A 95 g battery pack lies in an open pocket, 20 mm wide at its mouth, in the flat bed of a small robot's chassis, and something has to keep it there when the robot is knocked over. The pack's top is 4 mm below the bed and will be pressed by a 6 mm foam pad, 14 x 16 mm, glued to this part. Two pilots for 2.6 mm screws lie in the bed on either side of the pocket, 31 mm apart, and a circuit board hangs 7 mm above the bed, with solder pins that stand down by 2 mm. Reckon with a knock of 20 g, which is 19 N, and with 50,000 pieces a year; the battery must come out for repair.

The two screws already suggest a simple bridge. I mould it in ABS, 39 mm long, 14 mm wide to match the foam, and 2 mm thick. It lies flat on the bed and squeezes the 6 mm pad into the 4 mm gap, so the pack can't rattle.

Under 19 N in the middle of a 31 mm span, a plain plate would bow by about 0.6 mm. Two ribs, 1.2 mm wide and 2 mm high, treble its stiffness and bring that to 0.2 mm. The bending stress is then about 15 MPa, well within ABS.

The ribs stand on the upper side, since the foam needs a flat face below. Together with the plate they rise 4 mm, which stays clear of the board's solder pins. Both holes are 2.9 mm, and once the board is off, two screws free the battery.

The part in CadQuery (millimetres):

```python
"""Battery strap."""

from math import radians, tan
import cadquery as cq

DRAFT = 0.6
SIDES = (1, -1)  # the robot's left (+X) and right
CLEAR = 2.9
STRAP_SPAN = 31
STRAP_W = 14
STRAP_T = 2


def block(at, w, h, tip, root, draft=DRAFT):
    """A drafted block along Z: w by h at its tip, and wider toward its root."""
    grow = abs(root - tip) * tan(radians(draft))
    return (
        cq.Workplane("XY", origin=(at[0], at[1], root))
        .rect(w + 2 * grow, h + 2 * grow)
        .workplane(offset=tip - root)
        .rect(w, h)
        .loft(ruled=True)
    )


strap = (
    cq.Workplane("XY")
    .rect(STRAP_W, STRAP_SPAN + 8)
    .extrude(STRAP_T)
    .edges("|Z")
    .fillet(4)
    .faces(">Z")
    .workplane(origin=(0, 0, 0))
    .pushPoints([(0, -STRAP_SPAN / 2), (0, STRAP_SPAN / 2)])
    .hole(CLEAR)
)
for s in SIDES:
    strap = strap.union(block((s * (STRAP_W / 2 - 1.5), 0), 1.2, STRAP_SPAN - 2, STRAP_T + 2, STRAP_T))

result = strap
```
